The right rail of a robot's torso ties a touch display and the outer shells to a steel post. Sizes are x from the middle, y to the back from the wheel axle, z from the floor.

The post's outer face is at x 117.5, with M5 threads at y 58, z 690 and 930. The display's back leans back 8° through y −82, z 847; its screws are at x 160, 200 mm down and 100 mm up the slope from that point. The front shell's side wall has its inside near x 195 and a 3° draft; its M4 screws are 190 mm down and 90 mm up, 32 mm behind the display's back. The rear shell's inside is flat at y 167, with M4 screws at x 104, z 655, 690, 940 and 975. A hand must reach through from the back. A visitor pushes the display with 100 N. 600 a year.

One piece of 2 mm 5052 aluminium, laser cut with three bends, reaches all four neighbours. The alloy takes bends of one thickness inside radius.

The flat web bolts to the post and stands edge-on to the visitor's push, its stiff direction. In front it folds outward behind the display and then back along the side wall. Both folds follow the 8° lean, so screws seat flat. At the back a 26 mm flange folds inward under the rear shell.

If the whole 100 N falls on this rail, it acts about 41 mm from the web: 4.1 N m on a flange 360 mm long, or 17 MPa if the length shares it.

The shells' screws go in from outside, where nobody can hold a nut, so their holes are 5.4 mm for pressed-in nuts. An opening of 56 × 260 mm in the web lets a hand through.

CAD program (CadQuery, mm):

```python
"""Right rail."""

import math
import cadquery as cq


def sin(degrees):
    return math.sin(math.radians(degrees))


def cos(degrees):
    return math.cos(math.radians(degrees))


def tan(degrees):
    return math.tan(math.radians(degrees))


def four(x, y, about=(0, 0)):
    """The corners of a rectangle of half sizes x and y."""
    return [(about[0] + i * x, about[1] + j * y) for j in (-1, 1) for i in (-1, 1)]


FORMED_WALL = 3
LEAN = 8
TORSO_HALF = 201
TORSO_DRAFT = 3
PARTING = -142
SHOULDER, SHOULDER_UP = cq.Vector(0, 58, 1140), 310
TORSO = cq.Plane(origin=SHOULDER, xDir=(1, 0, 0), normal=(0, -cos(LEAN), sin(LEAN)))
TORSO = cq.Plane(origin=TORSO.toWorldCoords((0, -SHOULDER_UP, -PARTING)), xDir=TORSO.xDir, normal=TORSO.zDir)
BACK_Y = 170
HATCH_Z = 815
SHEET_T = 2
CLINCH = {3: (4.2, 6.3, 1.5), 4: (5.4, 7.9, 2), 5: (6.4, 8.7, 2), 6: (8.7, 11, 4)}  # self-clinching nuts: hole, body, its height
TUBE = 25
POST_X = 105
POST_Y = SHOULDER.y
RAIL_BOLTS = (690, 930)
RAIL_FRONT, RAIL_BACK, RAIL_FLANGE = (-230, 130), (640, 990), 26  # up the screen; heights; width
SIDE_SCREWS = [(-190, -76), (90, -76)]  # up the screen, toward the visitor
BACK_SCREWS, HATCH_SCREWS = four(104, 160), four(104, 125)
GLASS_Z, DISPLAY, DISPLAY_HOLES = -9, (364, 636, 35), four(160, 150, (0, -50))  # 27-inch open-frame monitor
DISPLAY_BACK = GLASS_Z - DISPLAY[2]


def side_wall(wall=0):
    """The plane of the torso front's side wall, level with the torso's origin: y up the screen, z outward."""
    plane = cq.Plane(origin=(TORSO_HALF, 0, PARTING), xDir=(sin(TORSO_DRAFT), 0, -cos(TORSO_DRAFT)),
                     normal=(cos(TORSO_DRAFT), 0, sin(TORSO_DRAFT)))
    return cq.Workplane(plane).workplane(offset=-wall)


def bent(points, thickness):
    """The section of bent sheet whose middle line runs through the points; its inside radius is one thickness."""
    points = [cq.Vector(*p) for p in points]
    ways = [(b - a).normalized() for a, b in zip(points, points[1:])]
    lefts = [cq.Vector(-way.y, way.x) for way in (ways[0], *ways, ways[-1])]
    mitres = [(a + b) * (thickness / 2 / (1 + a.dot(b))) for a, b in zip(lefts, lefts[1:])]
    outline = [p - m for p, m in zip(points, mitres)] + [p + m for p, m in zip(points, mitres)][::-1]
    section = cq.Sketch().polygon([*outline, outline[0]])
    for point, mitre, a, b in zip(points[1:], mitres[1:], ways, ways[1:]):
        inward = mitre if a.cross(b).z > 0 else mitre * -1
        for corner, radius in ((point + inward, thickness), (point - inward, 2 * thickness)):
            section = section.reset().vertices(cq.selectors.NearestToPointSelector(corner.toTuple())).fillet(radius)
    return section.reset()


RAIL_X = POST_X + TUBE / 2


def make_right_rail():
    """At the robot's own coordinates: a web on the post, folded out behind the display and in under the back."""
    web, face, lead = RAIL_X + SHEET_T / 2, DISPLAY_BACK - SHEET_T / 2, 12
    wall = FORMED_WALL + SHEET_T / 2

    def on_wall(forward):
        return TORSO_HALF - (forward - PARTING) * tan(TORSO_DRAFT) - wall / cos(TORSO_DRAFT), forward

    root = [TORSO.toWorldCoords((0, up, face - lead)) for up in RAIL_FRONT]
    heel = BACK_Y - FORMED_WALL - SHEET_T / 2
    rail = (
        cq.Workplane("YZ", origin=(RAIL_X, 0, 0))
        .polyline([(root[0].y, root[0].z), (POST_Y - 20, RAIL_BACK[0]), (heel - lead, RAIL_BACK[0]),
                   (heel - lead, RAIL_BACK[1]), (POST_Y - 20, RAIL_BACK[1]), (root[1].y, root[1].z)])
        .close()
        .pushPoints([(POST_Y, z) for z in RAIL_BOLTS])
        .circle(5.5 / 2)
        .extrude(SHEET_T)
    )
    # a hand's way in from the hatch
    rail = rail.cut(
        cq.Workplane("YZ", origin=(RAIL_X, 116, HATCH_Z)).rect(56, 260).extrude(SHEET_T).edges("|X").fillet(20)
    )

    # the front flange, in the torso's coordinates
    front = (
        cq.Workplane("XZ", origin=(0, RAIL_FRONT[0], 0))
        .placeSketch(bent([(web, face - lead), (web, face), on_wall(face), on_wall(SIDE_SCREWS[0][1] - 10)], SHEET_T))
        .extrude(-(RAIL_FRONT[1] - RAIL_FRONT[0]))
        .cut(cq.Workplane("XY", origin=(0, 0, face)).pushPoints(DISPLAY_HOLES[1::2]).circle(4.5 / 2).extrude(4, both=True))
        .cut(
            side_wall(wall)
            .pushPoints([(PARTING - forward, up) for up, forward in SIDE_SCREWS])
            .circle(CLINCH[4][0] / 2)
            .extrude(4, both=True)
        )
    )

    back = (
        cq.Workplane("XY", origin=(0, 0, RAIL_BACK[0]))
        .placeSketch(bent([(web, heel - lead), (web, heel), (RAIL_X - RAIL_FLANGE, heel)], SHEET_T))
        .extrude(RAIL_BACK[1] - RAIL_BACK[0])
        .cut(
            cq.Workplane("XZ", origin=(0, BACK_Y, HATCH_Z))
            .pushPoints((BACK_SCREWS + HATCH_SCREWS)[1::2])
            .circle(CLINCH[4][0] / 2)
            .extrude(8, both=True)
        )
    )
    return rail.union(cq.Workplane(obj=front.val().moved(TORSO.location))).union(back)


result = make_right_rail()
```
